This is the upper leg of a 59 g figure, between the knee and the steel underside of the body, on which it stands flat, held only by a magnet. From the knee's axis and middle plane: the underside is 13 mm up. The magnet is a ring, 8 x 3 mm, with a 3 mm hole countersunk to 5.5 mm at 90 degrees; it is brittle, should lie as near the steel as it can without touching the print, and must never come out. The knee's pin has a hexagon 4.65 mm across flats and 3.6 long that must not turn here, and a 7.5 mm hub that bears 3.8 mm from the plane. On that side a wheel half with a 7.7 mm bore and a 6.9 mm slot is cemented on; the lower leg's wheel half, up to 15.4 mm across, turns on the other. The knee bends 86 degrees and takes 15 N from fingers. We need 20,000 a year; one side core is allowed.

ABS cements to the wheel half and can be melted to hold the magnet. The leg is a bar of 11 x 9.8 mm with bevelled corners. Its 8.1 mm magnet pocket leaves 0.85 mm of wall at the thinnest place.

A 2.9 mm stud in the pocket passes through the ring, and its end is melted into the countersink, so plastic holds the magnet and nothing presses hard on it. The ring lies 0.1 mm below the seat, and only ABS touches the print.

The lower end is hollowed round the wheel with 0.2 mm of play, and its slanted faces stop the knee at 86 degrees. Inside stands an eye, 7.5 mm across and 3.8 thick, with a hexagonal hole of 4.6 mm: 0.05 of press on the pin. Its tongue is 6.7 mm wide; 15 N on the knee, 7.7 mm away, bends it with 7 MPa. The mould parts down the middle, and the side core forms seat, pocket and stud.

The model, in FreeCAD:

```python
"""Thigh: the knee's axis is Z, its middle plane is z = 0, and up is +Y."""

import math
import FreeCAD as App
import Part
from FreeCAD import Vector

DRAFT, LEAST_DRAFT = 1, 0.6
RUN = 0.2  # play between moulded faces that pass each other
LEAD_IN = 0.3
STAKE_PLAY = 0.1  # across a stud that is staked, and across a magnet in its pocket


class HIP_MAGNET:  # pulls about 5 N on the tin
    d, h, hole, sink = 8, 3, 3, 5.5


MAGNET_EDGE = 0.15
MAGNET_SUNK = 0.1  # a ring lies this far under its seat, and the stud's head as far under the ring, so that only the seat rubs the lacquer


class KNEE:
    barrel, tyre, half, flare, crown = 6.8, 7.7, 6, 3.1, 5.1
    eye_t, pin, stop = 3.8, 4, 47


TONGUE_W, TONGUE_ROOT = 6.7, 1
HEX_OVER = 0.6
HUB_D = 7.5
LEG_DEPTH, LEG_W, LEG_BEVEL = 11, 9.8, 0.8
THIGH_L = 13


def tan(angle):
    return math.tan(math.radians(angle))


def polygon(points):
    return Part.makePolygon(points + points[:1])


def magnet_pocket(magnet, sunk):
    """The room for a magnet that lies so far under the seat."""
    return Part.makeCylinder((magnet.d + STAKE_PLAY) / 2, sunk + magnet.h)


def magnet_stud(magnet):
    """Stands on the pocket's floor, and is hot-staked into the ring's countersink: a pulse-heated tip melts it and stops clear of the brittle ring."""
    r, floor, top = (magnet.hole - STAKE_PLAY) / 2, MAGNET_SUNK + magnet.h, 2 * MAGNET_SUNK
    profile = polygon([
        Vector(0, 0, top),
        Vector(magnet.sink / 2 - MAGNET_SUNK, 0, top),
        Vector(r, 0, MAGNET_SUNK + magnet.sink / 2 - r),
        Vector(r, 0, floor - MAGNET_EDGE),
        Vector(r + MAGNET_EDGE, 0, floor),
        Vector(0, 0, floor),
    ])
    return Part.Face(profile).revolve(Vector(0, 0, 0), Vector(0, 0, 1), 360)


def tread(wheel, gap):
    """The wheel's outline from its middle, over the barrel and the flare, to the tyre's crown."""
    r, lean = wheel.barrel + gap, wheel.flare * tan(DRAFT)
    start = Vector(r + lean, 0, wheel.flare - gap / 2)
    end = Vector(wheel.tyre + gap, 0, wheel.crown - gap / 2)
    # two equal arcs, parallel to the axis at start and end
    middle = (start + end) * 0.5
    chord = middle - start
    turn = math.atan2(chord.x, chord.z)
    radius = chord.Length / (2 * math.sin(turn))
    on_flare = start + Vector(radius * (1 - math.cos(turn)), 0, radius * math.sin(turn))
    on_crown = start + end - on_flare
    edges = [
        Part.LineSegment(Vector(r, 0, 0), start).toShape(),
        Part.Arc(start, on_flare, middle).toShape(),
        Part.Arc(middle, on_crown, end).toShape(),
    ]
    return edges, end


def wheel_room(wheel):
    """What the links' hollow ends leave free: the wheel with its play, and all beyond their stop faces."""
    edges, end = tread(wheel, RUN)
    rest = Part.makePolygon([
        end,
        Vector(end.x, 0, 2 * wheel.half),
        Vector(0, 0, 2 * wheel.half),
        Vector(0, 0, 0),
        Vector(wheel.barrel + RUN, 0, 0),
    ])
    profile = Part.Face(Part.Wire(edges + rest.Edges))
    upper = profile.revolve(Vector(0, 0, 0), Vector(0, 0, 1), 360)
    lower = upper.mirror(Vector(0, 0, 0), Vector(0, 0, 1))

    reach, z = 2 * wheel.tyre, -2 * wheel.half
    wedge = Part.Face(polygon([
        Vector(0, 0, z),
        Vector(reach, -reach / tan(wheel.stop), z),
        Vector(reach, reach / tan(wheel.stop), z),
    ])).extrude(Vector(0, 0, 4 * wheel.half))
    other_wedge = wedge.mirror(Vector(0, 0, 0), Vector(1, 0, 0))
    return upper.multiFuse([lower, wedge, other_wedge]).removeSplitter()


def link_eye(wheel):
    """The upper link's eye below the middle, as wide as the hub, with its tongue toward +Y."""
    grow = wheel.eye_t * tan(LEAST_DRAFT)
    hub = Part.makeCone(HUB_D / 2, HUB_D / 2 + grow, wheel.eye_t, Vector(0, 0, -wheel.eye_t))

    def outline(z, offset):
        x, y = TONGUE_W / 2 + offset, wheel.tyre + TONGUE_ROOT + offset
        return polygon([Vector(-x, -offset, z), Vector(x, -offset, z), Vector(x, y, z), Vector(-x, y, z)])

    tongue = Part.makeLoft([outline(-wheel.eye_t, 0), outline(0, grow)], True, True)
    return hub.fuse(tongue).removeSplitter()


def bar_section(depth, width, bevel):
    """A link's section: bevelled corners, and draft from the parting in its middle."""
    x, z = depth / 2, width / 2
    lean = (z - bevel) * tan(DRAFT)
    side = [(x - lean - bevel, -z), (x - lean, bevel - z), (x, 0), (x - lean, z - bevel), (x - lean - bevel, z)]
    points = side + [(-u, -v) for u, v in side]
    return Part.Face(polygon([Vector(u, 0, v) for u, v in points]))


def link(wheel, section, length):
    """An upper link: a bar with a hollow end, and an eye on one side of the middle that holds the pin."""
    bar = section.extrude(Vector(0, length, 0))
    bar = bar.cut(wheel_room(wheel))
    bar = bar.fuse(link_eye(wheel)).removeSplitter()

    corner = (wheel.pin + HEX_OVER) / 2 / math.cos(math.pi / 6)
    hexagon = polygon([
        Vector(corner * math.cos(i * math.pi / 3), corner * math.sin(i * math.pi / 3), -wheel.eye_t)
        for i in range(6)
    ])
    bar = bar.cut(Part.Face(hexagon).extrude(Vector(0, 0, wheel.eye_t)))
    mouth = [
        e for e in bar.Edges
        if all(abs(v.Z + wheel.eye_t) < 1e-4 and math.hypot(v.X, v.Y) < corner + 0.01 for v in e.Vertexes)
    ]
    return bar.makeChamfer(LEAD_IN / 2, mouth)


thigh = link(KNEE, bar_section(LEG_DEPTH, LEG_W, LEG_BEVEL), THIGH_L)

seat = App.Placement(Vector(0, THIGH_L, 0), App.Rotation(Vector(1, 0, 0), 90)).toMatrix()
thigh = thigh.cut(magnet_pocket(HIP_MAGNET, MAGNET_SUNK).transformed(seat))
thigh = thigh.fuse(magnet_stud(HIP_MAGNET).transformed(seat)).removeSplitter()

result = thigh
Part.show(result)
```
